The tailstock of a dry-cutting gear hobbing machine rides up and down on a column. A cover that moves with it shall keep flying chips off its ball nut and guides. x runs rearward from the work's axis, y sideways from it, z up from the lower edge of the front face of the tailstock's rib.

- Rib: front face at x -83 mm, 40 mm wide, z 0 to 110 mm. The cover is carried here.
- Ball nut: on the screw's axis at x 114 mm, its top at z 140 mm.
- Guides: two size 25 rails on the column's face at x 115 mm, at y ±58 mm, from z -210 to 440 mm.
- Column cheeks: from z -40 to 470 mm they begin at x 75 mm; their outer faces lie at y ±140 mm.
- Travel 300 mm at 10 m/min, without touching the column.
- It must come off from the front for greasing.
- 60 a year.

Chips come from the front and the sides, and the column closes the back, so the cover is one sheet wrapped round three sides. It is 2 mm DC01, laser cut, bent four times and powder coated. At 60 a year this needs no tooling of its own.

It runs from z -25 to 220 mm, so it stands 80 mm above the ball nut. The front face is 160 mm wide, and slanted faces lead to sides 304 mm apart. These pass the column's cheeks with 10 mm of air.

The sides lap the cheeks by 55 mm in the upper part and by 10 mm below, where their rear edges are cut back. There a chip has to turn a corner to get in.

The guides are shielded only over the cover's own height. With the tailstock down, 185 mm of the rails below it and 220 mm above it stay bare. At the top of the travel it is 185 + 300 = 485 mm below it and none above. The cover alone thus fails to keep chips off the guides, so the tailstock's designer is asked for metal scrapers, about 3 mm thick, at both ends of all four carriages, outside the wipers. There is room for them: the rails run on past the carriages by 18 mm at the bottom of the travel and by 28 mm at the top. Chips still land on the bare rails, but the scrapers push them off ahead of the wipers.

The slanted faces are closed. Through a slot of 44 x 135 mm in each, chips would fly straight at the ball nut, and the cover would fail in its main task. Nothing in the brief needs such slots.

The sheet weighs about 0.148 m² x 15.7 kg/m² = 2.3 kg. Two M6 screws, 70 mm apart on the rib, carry it and are reached from the front.

The model, in build123d:

```python
"""Tailstock cover.

z counts from the floor here: the brief's z 0 lies at 1570. The ways are named as seen from the machine's front: the brief's front is LEFT.
"""

from functools import cache
from build123d import *

LEFT = (-1, 0, 0)
RIGHT = (1, 0, 0)
REAR = (0, 1, 0)
UP = (0, 0, 1)
BOTH = (-1, 1)
CUT = Mode.SUBTRACT
SHEET = 2  # guards and cabinet; the inside bend radius is one thickness


def at(point, way=UP, x=None):
    """A place whose z runs along way."""
    return Plane(point, x or (REAR if way[0] in BOTH else RIGHT), way).location


def span(half, middle=0):
    return middle - half, middle + half


def mid(pair):
    return (pair[0] + pair[1]) / 2


def block(xs, ys, zs, mode=Mode.ADD, r=0, along=Axis.Z):
    """A box between two values on each axis, its edges along one axis rounded by r."""
    with BuildPart(mode=Mode.PRIVATE) as box:
        with Locations((mid(xs), mid(ys), mid(zs))):
            Box(*(abs(b - a) for a, b in (xs, ys, zs)))
        if r:
            fillet(box.edges().filter_by(along), r)
    add(box.part, mode=mode)


def bores(holes):
    """Several holes at once, each (place, diameter, length) along the z of its place."""
    add([Solid.make_cylinder(d / 2, length, Plane(place)) for place, d, length in holes], mode=CUT)


def turned(profile, place=Location(), mode=Mode.ADD):
    """An outline of (radius, z), revolved about the z of place."""
    with BuildSketch(Plane(place * Plane.XZ.location), mode=Mode.PRIVATE) as half:
        Polygon(*profile, align=None)
    revolve(half.sketch, Axis(place), mode=mode)


def prism(axis, extent, outline, mode=Mode.ADD):
    """An outline in the other two coordinates, extruded along "x", "y" or "z"."""
    plane, way = {"x": (Plane.YZ.offset(extent[0]), RIGHT), "y": (Plane.XZ.offset(-extent[0]), REAR), "z": (Plane.XY.offset(extent[0]), UP)}[axis]
    with BuildSketch(plane, mode=Mode.PRIVATE) as section:
        if isinstance(outline, list):
            Polygon(*outline, align=None)
        else:
            add(outline)
    extrude(section.sketch, extent[1] - extent[0], dir=way, mode=mode)


def folded(points, t=SHEET):
    """The section of a folded sheet: one face runs through points, the metal lies to their left."""
    p = [Vector(q) for q in points]
    ways = [(b - a).normalized() for a, b in zip(p, p[1:])]
    normals = [Vector(-w.Y, w.X) for w in ways]
    other = [q + (m + n) * (t / (1 + m.dot(n))) for q, m, n in zip(p, normals[:1] + normals, normals + normals[-1:])]
    with BuildSketch(mode=Mode.PRIVATE) as section:
        Polygon(*[(q.X, q.Y) for q in p + other[::-1]], align=None)
        for k in range(1, len(p) - 1):
            outer, inner = (p[k], other[k]) if ways[k - 1].cross(ways[k]).Z > 0 else (other[k], p[k])
            for corner, r in ((outer, 2 * t), (inner, t)):
                fillet(section.vertices().sort_by_distance(corner)[0], r)
    return section.sketch


PITCH = {4: 0.7, 5: 0.8, 6: 1, 8: 1.25, 10: 1.5, 12: 1.75, 16: 2}
CLEARANCE = {4: 4.5, 5: 5.5, 6: 6.6, 8: 9, 10: 11, 12: 13.5, 16: 17.5}
COUNTERBORE = {4: 8, 5: 10, 6: 11, 8: 15, 10: 18, 12: 20, 16: 26}
CAP_HEAD = {4: (7, 3), 5: (8.5, 4), 6: (10, 5), 8: (13, 6), 10: (16, 8), 12: (18, 10), 16: (24, 14)}  # ISO 4762: diameter, key
BUTTON_HEAD = {4: (7.6, 2.5), 5: (9.5, 3), 6: (10.5, 4), 8: (14, 5)}  # ISO 7380


@cache
def make_screw(d, length, button):
    head, key = (BUTTON_HEAD if button else CAP_HEAD)[d]
    high = 0.55 * d if button else d
    crown = [(head / 2, 0.08 * d), (0.43 * head, 0.3 * d), (0.22 * head, high)] if button else [(head / 2, 0.9 * d), (head / 2 - 0.1 * d, d)]
    with BuildPart() as screw:
        turned([(0, -length), (0.4 * d, -length), (d / 2, 0.1 * d - length), (d / 2, 0), (head / 2, 0), *crown, (0, high)])
        with BuildSketch(Plane.XY.offset(high)):
            RegularPolygon(key / 2, 6, major_radius=False)
        extrude(amount=-0.55 * high, mode=CUT)
    return screw.part


class Screws:
    def __init__(self, d, length, grip, seats, sink=0, button=False, frame=Location()):
        self.d, self.length = d, length
        self.grip = grip  # from under the head to the tapped piece
        self.seats = seats  # under the heads, z pointing out
        self.sink = sink  # depth of the counterbore
        self.button, self.frame = button, frame

    def name(self):
        return f"{'ISO7380' if self.button else 'ISO4762'} M{self.d}x{self.length}"

    def piece(self):
        return f"{'Button' if self.button else 'Cap'} screw M{self.d}x{self.length}"

    def tapped(self):
        """The depth of its holes in the tapped piece."""
        return self.length - self.grip + 3 * PITCH[self.d]

    def placed(self, place):
        return Screws(self.d, self.length, self.grip, [place * seat for seat in self.seats], self.sink, self.button, self.frame)

    def copies(self):
        return [self.frame * seat * make_screw(self.d, self.length, self.button) for seat in self.seats]


def seats(way, xs, ys, zs):
    """Screw seats at every combination of the coordinates, each one number or several."""
    xs, ys, zs = (v if isinstance(v, (list, tuple)) else [v] for v in (xs, ys, zs))
    return [at((x, y, z), way) for x in xs for y in ys for z in zs]


def sheet_screws(places, grip=SHEET, d=5):
    """Button heads into tapped tube or sheet."""
    return Screws(d, next(n for n in (10, 16, 20, 30) if n >= grip + 1.2 * d), grip, places, button=True)


def clear(*patterns):
    bores([(seat * Pos(0, 0, -p.grip), CLEARANCE[p.d], p.grip) for p in patterns for seat in p.seats] + [(seat, COUNTERBORE[p.d], p.sink) for p in patterns if p.sink for seat in p.seats])


TAIL_HALF = 140
TAIL_COVER_Z, TAIL_COVER_FACE = (1545, 1790), -85
TAIL_COVER_SCREWS = sheet_screws(seats(LEFT, TAIL_COVER_FACE, 0, (1590, 1660)), d=6)

half = TAIL_HALF + 12
with BuildPart() as cover:
    prism("z", TAIL_COVER_Z, folded([(130, half), (-30, half), (TAIL_COVER_FACE, 80), (TAIL_COVER_FACE, -80), (-30, -half), (130, -half)]))
    block((85, 130), span(half), (TAIL_COVER_Z[0], 1690), CUT)
    clear(TAIL_COVER_SCREWS)

result = cover.part
```
